- Job: rear edge and both running edges of a grill's food rack, which slides on two side guides and is carried by its front edge.
- Datum: the middle of the front rod's axis; x across, y to the rear, z up.
- Front rod: 6.5 mm round, along x. The frame's two ends join it at x = ±199.4.
- Centre wire: 3.6 mm, meets the rear edge at x = 0, z = 0.8. The rear edge's axis is at y = 250.
- Nine cross wires rest on the sides along x = ±199.4, undersides at z = 2.6.
- Guides: walls at x = ±204, back wall at y = 263.
- Load at each front joint: 2.9 N m cold without a set; 1.1 N m at 300 C.
- Food contact, daily scrubbing, rubbing on steel guides.
- 5,000 a year.

The front joints set the wire size. Welding anneals them, leaving 230 MPa cold and at least 110 MPa at 300 C. In 5.2 mm wire, 2.9 N m gives 210 MPa and 1.1 N m gives 80 MPa; 4.5 mm wire would reach 324 MPa cold. With its axis level with the rod's, this wire's top also lies at the cross wires' undersides.

The material is 304 stainless, since a plated surface would wear through on the guides. One length of wire makes all three edges, bent twice on a CNC former. The 10 mm centre-line radius leaves 7.4 mm inside, more than one diameter, and the round rear corners lead the rack into its guides.

Outside width is 404 mm. It grows 1.9 mm at 300 C and stays free between the walls.

Each end is cut square with 0.5 mm extra. Resistance butt welding upsets this into a short bead that saddles the rod, without filler.

The model, in CadQuery:

```python
"""Frame. Rear edge and both running edges, with the ends as welded to the front rod.

The origin is the middle of the rear edge's axis, at y = 250 from the brief's datum.
"""

import cadquery as cq

ROD_D = 6.5
FRAME_D = 5.2
FRAME_WIDTH = 404
FRAME_DEPTH = 250  # between the axes of front rod and rear edge
FRAME_BEND_R = 10
FRAME_X = (FRAME_WIDTH - FRAME_D) / 2
FRAME_LEG = FRAME_DEPTH - ROD_D / 2
BEAD_LENGTH = 2  # along the wire, from the bar's skin
BEAD_INSET = 0.2  # the foot stays this far below the bar's crown


def bent_u(d, half_width, leg, radius):
    """Round wire bent to a U: its back lies along X and its legs point to -Y."""
    path = (
        cq.Workplane("XY")
        .moveTo(-half_width, -leg)
        .lineTo(-half_width, -radius)
        .tangentArcPoint((radius, radius))
        .lineTo(half_width - radius, 0)
        .tangentArcPoint((radius, -radius))
        .lineTo(half_width, -leg)
    )
    return cq.Workplane("XZ", origin=(-half_width, -leg, 0)).circle(d / 2).sweep(path)


def weld_bead(d, bar_d):
    """The upset end of a wire that comes from +Y and saddles a bar along X."""
    length = bar_d / 2 + BEAD_LENGTH
    bar = cq.Workplane("YZ").circle(bar_d / 2).extrude(bar_d, both=True)
    return (
        cq.Workplane("XY")
        .polyline([(0, 0), (bar_d / 2 - BEAD_INSET, 0), (d / 2, length), (0, length)])
        .close()
        .revolve(360, (0, 0, 0), (0, 1, 0))
        .cut(bar)
    )


bead = weld_bead(FRAME_D, ROD_D)
frame = (
    bent_u(FRAME_D, FRAME_X, FRAME_LEG - BEAD_LENGTH, FRAME_BEND_R)
    .union(bead.translate((-FRAME_X, -FRAME_DEPTH, 0)))
    .union(bead.translate((FRAME_X, -FRAME_DEPTH, 0)))
)

result = frame
```
